- Closes the top of a round chamber in which disinfectant is turned into mist. Air is blown in through it, and mist leaves through it.
- Datum: chamber axis and upper rim, mm.
- Chamber: polypropylene pipe, 110 outside. Bore 106.6 for the top 7.5, then an 18 degree taper to 105, true to 19 down. Holes for 2.9 × 13 screws on both sides, 5 below the rim.
- Seal: EPDM O-ring, 100 inside, 3 thick.
- Blower: 40 square, 15 high, 36 opening, centred 20 behind the axis. Its two 2.9 × 25 screws stand 16 left and 4 behind, and 16 right and 36 behind.
- Mist pipe: polypropylene, 32 outside, 28 bore, centred 32 ahead of the axis. It must be joined tight.
- Pressure about 1 mbar; the lid comes off for cleaning.
- 100 a year.

The mist pipe is polypropylene, so a polypropylene lid can be welded to it and stands the same liquid. Nearly every face is round, which makes it a turned part, with the two openings milled afterwards.

A 6 mm flange rests on the rim. Below it a 106.2 mm collar fills the wide mouth, and a 104.6 mm plug guides the lid in the true bore. The O-ring's groove is centred 12.5 mm down, past the screw holes, so the ring is not cut on its way in. The groove's floor leaves 2.4 mm, which squeezes the 3 mm ring by 20%.

The mist pipe stands in a 32 mm seat, 10 mm deep, over a 28 mm way through; its end rests on the step. The blower's way is 36 mm. Pilot holes of 2.3 mm take its two screws from above and the lid's two from the sides.

The model, in OpenSCAD:

```openscad
// Chamber lid.

$fn = 192;
eps = 0.01;

SIDES = [-1, 1];
PILOT = 2.3;  // for thread-forming screws of 2.9
RISER_Y = -12;
RISER_D = 32;
RISER_WALL = 2;
CHAMBER_Y = 20;
CHAMBER_D = 110;
CHAMBER_WALL = 3;
LID_PLUG = 18;
LID_T = 6;
LID_SCREW_DOWN = 5;
FAN_AT = 20;
FAN_HOLE = 16;
FAN_BORE = 36;
LID_PILOT = 12;
RISER_SINK = 10;
FAN_HOLES = [for (sx = SIDES) [sx * FAN_HOLE, FAN_AT + sx * FAN_HOLE]];

BORE_R = CHAMBER_D / 2 - CHAMBER_WALL;
SEAT_R = BORE_R + 0.5;  // both ends of the pipe are bored true
MOUTH_R = SEAT_R + 0.8;  // the lid's O-ring passes the screw holes untouched, and is squeezed by the lead-in below them
MOUTH_L = 7.5;
PLUG_R = SEAT_R - 0.2;
COLLAR_R = MOUTH_R - 0.2;
COLLAR_L = MOUTH_L - 0.5;
LID_GROOVE = -12.5;
LID_GROOVE_R = SEAT_R - 2.4;

// A cutter from the origin down, open at the top.
module rod(d, length) {
    translate([0, 0, -length])
        cylinder(d = d, h = length + eps);
}

module body() {
    r = CHAMBER_D / 2;
    plug = PLUG_R;
    rotate_extrude()
        polygon([
            [0, -LID_PLUG],
            [plug - 0.5, -LID_PLUG],
            [plug, 0.5 - LID_PLUG],
            [plug, LID_GROOVE - 2],
            [LID_GROOVE_R, LID_GROOVE - 2],
            [LID_GROOVE_R, LID_GROOVE + 2],
            [plug, LID_GROOVE + 2],
            [plug, plug - COLLAR_R - COLLAR_L],
            [COLLAR_R, -COLLAR_L],
            [COLLAR_R, 0],
            [r, 0],
            [r, LID_T],
            [0, LID_T]
        ]);
}

difference() {
    body();

    // riser
    translate([0, RISER_Y - CHAMBER_Y, LID_T]) {
        rod(RISER_D, RISER_SINK);
        rod(RISER_D - 2 * RISER_WALL, 30);
    }

    // fan
    translate([0, FAN_AT, LID_T])
        rod(FAN_BORE, 30);
    for (p = FAN_HOLES)
        translate([p[0], p[1], LID_T])
            rod(PILOT, LID_PILOT);

    // lid screws
    for (sx = SIDES)
        translate([sx * COLLAR_R, 0, -LID_SCREW_DOWN])
            rotate([0, sx * 90, 0])
                rod(PILOT, LID_PILOT);
}
```
